The deck closes a firefighting robot's hull and carries its water cannon. Datum: middle of the hull's front top edge; X across, Y astern, in mm.
- Hull 340 × 1,200; S235 side walls, 6.35 thick, under the long edges. The joint is watertight.
- Cannon seats, 38 × 140, centred at X ±112, Y 380; bolt rows 104 apart along Y. Recoil: 1,800 N along Y, 306 above the deck.
- Must pass: battery 280 wide, Y 82–284, with fuses reached at Y 34–76; equipment plate 254 wide, Y 506–752; drive units lifted singly within X ±109, Y 845–1,169.
- A flat 20 mm gasket strip round each opening.
- Vents M24 × 1.5 at X ±30, Y 332.
- Glands at Y 795: M12 × 1.5 at X 110, 82, 55, −77, −97, −117; M20 × 1.5 at X −52.
- Lid bosses with 12 mm spigots from below, X ±38, Y 22.
- 200 a year.

Recoil decides the thickness. It tips the seats with 1,800 × 0.306 = 551 N·m, or 2.65 kN at each bolt row of each seat. The seats stand 51.7 mm inside the walls, so the deck bends with 137 N·m.

Ahead of the cannon's axis the strip is 92 mm wide, less a 24 mm vent hole. At 7.94 mm thick that gives 191 MPa, ignoring any help from the welded edges. S235 yields at 235; a 6 mm plate would reach 335.

The part is one flat laser-cut blank, welded to the walls, with the vent and gland holes tapped afterwards. Three openings leave solid bridges under the cannon and at the glands:
- 290 × 256 for the battery, 5 mm clear each side;
- 260 × 270 for the equipment plate, 3 mm clear each side;
- 230 × 340 for the drive units, which shift sideways once inside.

Their corners have a 6 mm radius. The two boss holes are 12.2 mm, so the spigots locate the bosses for welding.

CAD program (CadQuery, mm):

```python
"""Deck. The origin lies 540 astern of the brief's datum, on the deck's underside: add 540 to y for the brief's Y."""

import cadquery as cq

HULL_HALF = 170
DECK_T = 7.94
NOSE_Y, STERN_Y = -540, 660
SIDES = (1, -1)
FRONT_HALF, REAR_HALF, LID_LAP, LID_STUD_X = 130, 115, 20, 50
FRONT_HATCH, REAR_HATCH = (-55, 215), (295, 635)
PACK_HALF, PACK_STUD_X, PACK_HATCH = 145, 38, (-508, -252)  # ahead of the waterway, for the pack, its plugs and all 48 V fuses
GLAND_Y = 255
BREATHERS, BREATHER_THREAD = [(side * 30, -208) for side in SIDES], 24
SMALL_GLAND_X, TRUNK_GLAND_X = (110, -117, 55, 82, -97, -77), -52  # two antennas, tail, nose camera, pack, nozzle camera; monitor


def lid_studs(hatch, half, end_x=LID_STUD_X):
    """Four down each side, two behind and two in front."""
    first, last = hatch[0] - LID_LAP / 2, hatch[1] + LID_LAP / 2
    rows = [(side * (half + LID_LAP / 2), first + k * (last - first) / 3) for k in range(4) for side in SIDES]
    return rows + [(side * end_x, y) for y in (last, first) for side in SIDES]


PACK_HOLES = lid_studs(PACK_HATCH, PACK_HALF, PACK_STUD_X)
PACK_SCREWS = PACK_HOLES[-2:]


def rounded_plate(half, front, rear, radius):
    return (
        cq.Workplane("XY", origin=(0, (front + rear) / 2, 0))
        .box(2 * half, rear - front, DECK_T, centered=(True, True, False))
        .edges("|Z")
        .fillet(radius)
    )


deck = rounded_plate(HULL_HALF, NOSE_Y, STERN_Y, 2)
for half, (front, rear) in ((FRONT_HALF, FRONT_HATCH), (REAR_HALF, REAR_HATCH), (PACK_HALF, PACK_HATCH)):
    deck = deck.cut(rounded_plate(half, front, rear, 6))

deck = (
    deck.faces(">Z")
    .workplane(origin=(0, 0, 0))
    .pushPoints(PACK_SCREWS)
    .hole(2 * 6.1)
    .pushPoints(BREATHERS)
    .hole(BREATHER_THREAD)
    .pushPoints([(x, GLAND_Y) for x in SMALL_GLAND_X])
    .hole(12)
    .pushPoints([(TRUNK_GLAND_X, GLAND_Y)])
    .hole(20)
)

result = deck
```
